- Top bearing seat for the upright screw that lifts a tug's hook. 60 a year.
- Datum: floor for z; v is the distance behind the swing axis; u is sideways from the middle.
- It mounts on a column whose rear face is at v 122 and whose top is at z 406. Two M6 screws come through the column at u ±15, z 388.
- The lift screw stands at v 208. Two angular-contact bearings, 8 × 22 × 7, carry it; their lower face is at z 380. A loose steel sleeve, 21.9 mm across and 13 mm long, stands on their outer rings and reaches up to the lid.
- The screw pushes or pulls with up to 750 N.
- Below, a crosshead rises to z 360, with a 5 mm rubber buffer above it.
- A lid closes the top at z 407, M4 at u ±17, v 150 and 213. Sheet guards, 2 mm thick with outer faces at u ±25 and v 230, screw to the rear: M4 at u ±15, z 375 and 397.

The block is a bracket and a bearing housing at once, so I mill it from one piece of 6061-T6: 45.6 mm wide, 106 mm long and 42 mm high. The underside at z 365 carries the buffer. The sides stay 0.2 mm inside the guards.

The bearings press into a 21.98 mm bore, cut from the top down to z 380. An 18 mm hole below leaves a lip under their outer rings, which takes the hook's weight directly. An upward push goes through the sleeve to the lid and its four M4 screws.

The load sits 86 mm from the column, so 750 N makes 64.5 N m on two screws. When the screw pushes upward, the column's top edge is only 18 mm from them, and each takes 1.8 kN. That is why the M6 threads run 16 mm into the aluminium.

Bore and lid threads are machined from above in one clamping; the end holes follow in a jig. The rear corners have a 3 mm radius to clear the guards' bends.

The model, in FreeCAD:

```python
"""Head block. The lift screw hangs from it."""

import FreeCAD as App
import Part
from FreeCAD import Vector

COLUMN_V = 107
COLUMN_D = 30
T_SLOT_U = 15
COLUMN_REAR = COLUMN_V + COLUMN_D / 2
LIFT_HALF = 25
LIFT_REAR = 230
LIFT_TOP = 410
GUARD_T = 2
LID_T = 3
LID_SCREWS = [(u, v) for u in (-17, 17) for v in (150, 213)]
HEAD_Z = 365
HEAD_BOLT_Z = 388
GUARD_SCREWS = [(u, z) for u in (-15, 15) for z in (375, 397)]
HEAD_TOP = LIFT_TOP - LID_T
SCREW_V = 208
THRUST_Z = 380
THRUST_LIP_D = 18
PITCHES = {3: 0.5, 4: 0.7, 5: 0.8, 6: 1, 8: 1.25, 10: 1.5, 12: 1.75}
TAP_DRILLS = {3: 2.5, 4: 3.3, 5: 4.2, 6: 5, 8: 6.8, 10: 8.5, 12: 10.2}
THRUST_BORE = 21.98  # N7
LEAD_IN = 0.5
UP = Vector(0, 0, 1)
BACK = Vector(0, 1, 0)
AHEAD = Vector(0, -1, 0)


def spot(point, way=UP):
    """A place whose z axis points this way."""
    return App.Placement(Vector(*point), App.Rotation(UP, way))


def turned(*profile):
    """A round body from the corners (diameter, z) of its half section."""
    points = [Vector(d / 2, 0, z) for d, z in profile]
    half = Part.Face(Part.makePolygon([*points, points[0]]))
    return half.revolve(Vector(0, 0, 0), UP, 360)


def block(xs, ys, zs):
    return Part.makeBox(abs(xs[1] - xs[0]), abs(ys[1] - ys[0]), abs(zs[1] - zs[0]), Vector(min(xs), min(ys), min(zs)))


def tapped(d, depth):
    """The room of a blind tapped hole below z = 0, drilled three pitches deeper than its thread."""
    core, bottom = TAP_DRILLS[d], depth + 3 * PITCHES[d]
    return turned((0, 0), (d, 0), (d, -depth), (core, -depth), (core, -bottom), (0, -bottom - 0.3 * core))


def seat(d, depth):
    """The room of a bore below z = 0 with a lead-in at its mouth."""
    return turned((0, 0), (d + 2 * LEAD_IN, 0), (d, -LEAD_IN), (d, -depth), (0, -depth))


half, rear = LIFT_HALF - GUARD_T - 0.2, LIFT_REAR - GUARD_T
head = block((-half, half), (COLUMN_REAR, rear), (HEAD_Z, HEAD_TOP))
rear_corners = [
    e for e in head.Edges
    if e.BoundBox.ZLength > 1 and abs(e.CenterOfMass.y - rear) < 0.01
    and abs(abs(e.CenterOfMass.x) - half) < 0.01
]
head = head.makeFillet(3, rear_corners)

head = head.cut(Part.makeCylinder(THRUST_LIP_D / 2, HEAD_TOP - HEAD_Z, Vector(0, SCREW_V, HEAD_Z)))
thrust_seat = seat(THRUST_BORE, HEAD_TOP - THRUST_Z)
head = head.cut(thrust_seat.transformed(spot((0, SCREW_V, HEAD_TOP)).toMatrix()))
for u, v in LID_SCREWS:
    head = head.cut(tapped(4, 9).transformed(spot((u, v, HEAD_TOP)).toMatrix()))
for u in (-T_SLOT_U, T_SLOT_U):
    head = head.cut(tapped(6, 16).transformed(spot((u, COLUMN_REAR, HEAD_BOLT_Z), AHEAD).toMatrix()))
for u, z in GUARD_SCREWS:
    head = head.cut(tapped(4, 7.5).transformed(spot((u, rear, z), BACK).toMatrix()))

result = head
Part.show(result)
```
